The middle shell of a serving robot is a thin plastic ring that stands clear of the steel deck below it. Four posts carry it.

- Deck: flat top face, with a 5.5 mm hole for an M5 screw from below under each post.
- Shell: a flat lug with a 5.5 mm hole, its underside 189 mm above the deck and in line with the deck's hole. An M5 screw comes from above.
- Either end must be released without disturbing the other.
- Load on one post: 200 N down when somebody leans on the shell, or 30 N sideways at the top.
- Room: a 22 mm circle round the axis, between the shell's wall and a cable lane.
- Dry interior.
- 4,000 a year.

Two screws from opposite ends call for a round spacer with a thread in each end. I turn it from 12 mm aluminium 6061 bar, faced to 189 mm and left bare, since it stands in a dry space.

Sideways load governs: 30 N x 189 mm = 5,670 N mm at the foot. Across the section with its M5 thread that is about 35 MPa, far below yield. The foot bears on a ring from 5.5 to 12 mm across, with an area of 89 mm² and a section modulus of 162 mm³. To keep its edge from lifting, the screw must clamp it with 5,670 x 89 / 162 = about 3,100 N. An M5 tightened to 5 N m gives about 5,000 N (5,000 N mm / (0.2 x 5 mm)), so the foot stays down. The downward 200 N adds about 2 MPa.

The threads are 13 mm deep, more than twice the screw's diameter, with the drill going 3 mm further so that the tap has room. Both ends are alike, so the post can't be fitted upside down, and 12 mm leaves 5 mm all round inside the permitted circle.

The part in CadQuery (millimetres):

```python
"""Waist post."""

import cadquery as cq

WALL = 3  # all shells
PILLAR_Z = 462
WIDE_GAP = 1  # above and below the waist, for the scatter of large mouldings that hang on different plates
DECK_T = 5
DECK_Z = 264
DECK_TOP = DECK_Z + DECK_T
POST_D, POST_THREAD = 12, 13
WAIST_TAB_Z = PILLAR_Z - WIDE_GAP - WALL

WAIST_POST_L = WAIST_TAB_Z - DECK_TOP
length = WAIST_POST_L

spacer = cq.Workplane("XY").circle(POST_D / 2).extrude(length)
for end in ("<Z", ">Z"):
    spacer = spacer.faces(end).workplane().hole(5, POST_THREAD)
    spacer = spacer.faces(end).workplane().hole(4.2, POST_THREAD + 3)

result = spacer
```
